In a bench stand, this piece carries a 5.5 mm crossbar that slides and turns through it and is locked by an M3 thumb screw pressing on the bar from behind with about 330 N. The bar's axis crosses 13 mm above the centre of a 5 mm ball, which two clamp plates grip with their edges 5.25 mm from that centre and 3.7 mm between them at the closest; the bar may pass a little ahead of the ball's axis. The joint slips at 0.19 to 0.26 N m, the bar has 104.5 mm between its end fittings and must slide at least 80 mm, and 60,000 hubs are needed a year, for indoor use among flux.

Sliding 80 mm out of 104.5 leaves up to 24 mm for the hub; 10 mm is enough, and gives 94 mm of slide. It is turned from 11SMnPb30 bar with its ball in one piece, then cross drilled, tapped and nickel-plated.

The cross hole is 5.6 mm, 0.1 mm over the bar. On the hub's centre line it would leave only 2.2 mm of wall for the screw's thread. I move it 0.8 mm forward, which gives the M3 thread 3 mm, one diameter, and leaves 1.4 mm in front.

The body runs from 7.5 to 19 mm above the ball's centre, so 2.7 mm of steel stays below the hole and 3.2 mm above it. A 3 mm neck passes between the plates and goes on to 6 mm, clear of their edges, before a cone widens it. At the slip limit the neck bears 260 / 2.65 = 98 MPa.

The part in CadQuery (millimetres):

```python
"""Hub."""

from math import acos, cos, sin, sqrt
import cadquery as cq

BALL_D, BALL_FLAT_D, NECK_D, NECK_R = 5, 1.6, 3, 0.5
HUB_D, HUB_NECK_L, HUB_CONE_L, HUB_H, HUB_CHAMFER = 10, 6, 7.5, 19, 0.7
BAR_RISE, BAR_HOLE_D = 13, 5.6
BAR_AHEAD = 0.8  # the bar lies ahead of the hub's axis, which leaves one diameter of thread behind it
HUB_SCREW = dict(d=3, pitch=0.5, length=10, w=6.5, h=6, t=1.3)
HUB_SHANK = [(NECK_D / 2, HUB_NECK_L), (HUB_D / 2, HUB_CONE_L), (HUB_D / 2, HUB_H - HUB_CHAMFER), (HUB_D / 2 - HUB_CHAMFER, HUB_H)]


def ball_arcs(neck_r, flat_d=BALL_FLAT_D):
    """Outline of a ball at the origin, from its flat end up, and of its blend into the neck."""
    r = BALL_D / 2
    slope = acos((neck_r + NECK_R) / (r + NECK_R))
    flat_z = -sqrt(r**2 - flat_d**2 / 4)
    blend_x, blend_z = neck_r + NECK_R, (r + NECK_R) * sin(slope)
    return (
        cq.Workplane("XZ")
        .moveTo(0, flat_z)
        .lineTo(flat_d / 2, flat_z)
        .threePointArc((r, 0), (r * cos(slope), r * sin(slope)))
        .threePointArc(
            (blend_x - NECK_R * cos(slope / 2), blend_z - NECK_R * sin(slope / 2)),
            (neck_r, blend_z),
        )
    )


def ball_pin(shank, flat_d=BALL_FLAT_D):
    """A ball with a shank along +z, given as (radius, z) from the neck's end on."""
    return (
        ball_arcs(shank[0][0], flat_d)
        .polyline(shank, includeCurrent=True)
        .lineTo(0, shank[-1][1])
        .close()
        .revolve(360, (0, 0, 0), (0, 1, 0))
    )


bar_hole = (
    cq.Workplane("YZ", origin=(0, -BAR_AHEAD, BAR_RISE))
    .circle(BAR_HOLE_D / 2)
    .extrude(HUB_D, both=True)
)
screw_hole = (
    cq.Workplane("XZ", origin=(0, 0, BAR_RISE))
    .circle(HUB_SCREW["d"] / 2)
    .extrude(-HUB_D)
)

result = ball_pin(HUB_SHANK).cut(bar_hole).cut(screw_hole)
```
